A welding robot's turret swings over ±160° and needs a cushion at each end, between an iron dog on the turret and the flank of a fixed steel block. The flank is flat, 29 mm wide and 29 mm high; the dog's face meets it squarely, centred on its width, and covers 23 mm of the width and the top 18 mm of the height. At the end of the working swing the two faces are still 16.5 mm apart, and the cushion must not be touched there. A stalled motor presses the dog on with 8 kN, and oil, grease and spatter reach the spot; 800 are needed a year.

The cushion has to take a blow in a small space and survive oil, so I choose nitrile rubber of 90 Shore A. It is a plain pad cut from sheet by water jet, which needs no tool and keeps the sides straight; a steel-rule die would squeeze rubber this hard and thick as it cuts, and leave them hollow.

The pad is 23 × 18 mm, exactly the area where dog and flank overlap; rubber outside that area would carry nothing. The corners have a radius of 2 mm. It is 12 mm thick, which leaves 4.5 mm of air at the end of the working swing.

There are no holes: a screw head would be struck by the dog, so the pad is glued by its whole back. At 8 kN it bears 8,000 / (23 × 18) = 19 MPa. That is a hard squeeze for rubber, and how far the pad gives and recovers has to be tested. If it is crushed, the steel flank behind it ends the swing.

The part in CadQuery (millimetres):

```python
"""J1 bumper. A pad of 90 Shore A on each flank of the stop block; the turret's dog meets it squarely."""

import cadquery as cq

DOG_R = (119, 142)
BUMPER_THICK = 12
BUMPER_Z = (277, 295)
BUMPER_EDGE = 2

result = (
    cq.Workplane("XY")
    .rect(DOG_R[1] - DOG_R[0], BUMPER_Z[1] - BUMPER_Z[0])
    .extrude(BUMPER_THICK)
    .edges("|Z")
    .fillet(BUMPER_EDGE)
)
```
